Two covers close the top of a robot's pallet conveyor, one on each side of a middle row of rollers. Here is the front one; the rear is the same, turned half round. Measure from the robot's centre, with the front at -y, and heights from the floor.

- Four posts with M5 threads end at 706, at x ±265, y -144 and -304.
- Pallets pass at 714.
- Side walls have their inner faces at x ±410.
- The roller channel's flange is at y -75.5, top at 703. The rollers' screw heads stand out from it to y -80, and reach up to 696.
- Bearing blocks reach up to 704.5 from y -350 outward. Over them, beyond x ±322, lie belt guards with tops at 707.5.
- A drive chain runs over its sprocket under the cover, about x -350 and y -338, with its top at 703.
- Two photocells look straight up at (387, -250) and (-313, -250), through windows 24 mm long in y and 8 mm wide.

The cover comes off for service. It keeps fingers off the chain and paper scraps out, and carries only a resting hand. 500 a year.

Only 8 mm lies between the posts and the pallet, so the cover has to be flat sheet. In 1.9 mm DC01 its top is at 707.9, 6 mm under the pallet.

It is laser-cut, 812 x 282 mm, and folded along one edge. That edge, beside the rollers, hangs free between the posts, so a lip reaching 14 mm below the sheet stiffens it. The opposite edge stays flat, because it passes 1.5 mm above the bearing blocks and has no room for a lip.

Two corners are notched, 89 x 17 mm, to clear the belt guards, which stand higher than the sheet's underside. The photocells look out through two 32 x 14 mm slots, which leave 2 to 4 mm round each window.

Four 5.5 mm holes match the posts, so four screws from above free the cover. Lifting it off bares the chain, so the robot is switched off first.

The part in CadQuery (millimetres):

```python
"""Top cover. Its origin is on the sheet's underside, midway between the posts: x 0, y -224, 706 above the floor."""

import cadquery as cq

T2 = 1.9
T3 = 3.04
T5 = 4.76
T6 = 6.35
BEND_R = {T2: 2, T3: 3.2, T5: 6, T6: 8}  # inside radius on the brake
CLEAR = {3: 3.4, 4: 4.5, 5: 5.5, 6: 6.6, 8: 9, 10: 11, 12: 13.5}  # ISO 273 clearance holes
MODULE_X = 412
SENSOR_BAR_Y = 305
BEAM_X = 265
BELT_Y = 485
DRUM_X = 350
BED_W = 226
BLOCK_T = 22
BLOCK_TRAVEL = 10
GUARD_EAR = 23
SENSOR_BAR_W = 13
PHOTOCELL_IN = 55
PHOTOCELL_T = 20
PHOTOCELL_X = MODULE_X - T2 - SENSOR_BAR_W - PHOTOCELL_T / 2  # the outer photocell, from the robot's centre line
PHOTOCELL_STAGGER = 74  # the other photocell stands this much nearer the centre line
TOP_COVER_Y = 224
TOP_COVER_W = 282
TOP_COVER_L = 812
TOP_COVER_SCREWS = 160


def pair(x, y):
    return [(x, y), (-x, y)]


half, eye_y = TOP_COVER_W / 2, TOP_COVER_Y - SENSOR_BAR_Y + PHOTOCELL_IN
notch_x, notch_y = DRUM_X - GUARD_EAR - BLOCK_TRAVEL, BELT_Y - BED_W / 2 - BLOCK_T - 2
inside = BEND_R[T2]
outside = inside + T2

# room for the nip guards
notches = (
    cq.Workplane("XY")
    .pushPoints(pair(TOP_COVER_L / 2, -half))
    .rect(TOP_COVER_L - 2 * notch_x, 2 * (TOP_COVER_Y + half - notch_y))
    .extrude(T2)
    .edges("|Z")
    .fillet(2)
)

cover = (
    cq.Workplane("YZ")
    .moveTo(half, -14)
    .lineTo(half, T2 - outside)
    .tangentArcPoint((-outside, outside))
    .lineTo(-half, T2)
    .lineTo(-half, 0)
    .lineTo(half - outside, 0)
    .tangentArcPoint((inside, -inside))
    .lineTo(half - T2, -14)
    .close()
    .extrude(TOP_COVER_L / 2, both=True)
    .cut(notches)
)

cover = (
    cover.copyWorkplane(cq.Workplane("XY"))
    .pushPoints([(PHOTOCELL_X, eye_y), (PHOTOCELL_STAGGER - PHOTOCELL_X, eye_y)])
    .slot2D(32, 14, 90)
    .cutBlind(T2)
    .copyWorkplane(cq.Workplane("XY"))
    .rarray(2 * BEAM_X, TOP_COVER_SCREWS, 2, 2)
    .circle(CLEAR[5] / 2)
    .cutBlind(T2)
)

result = cover
```
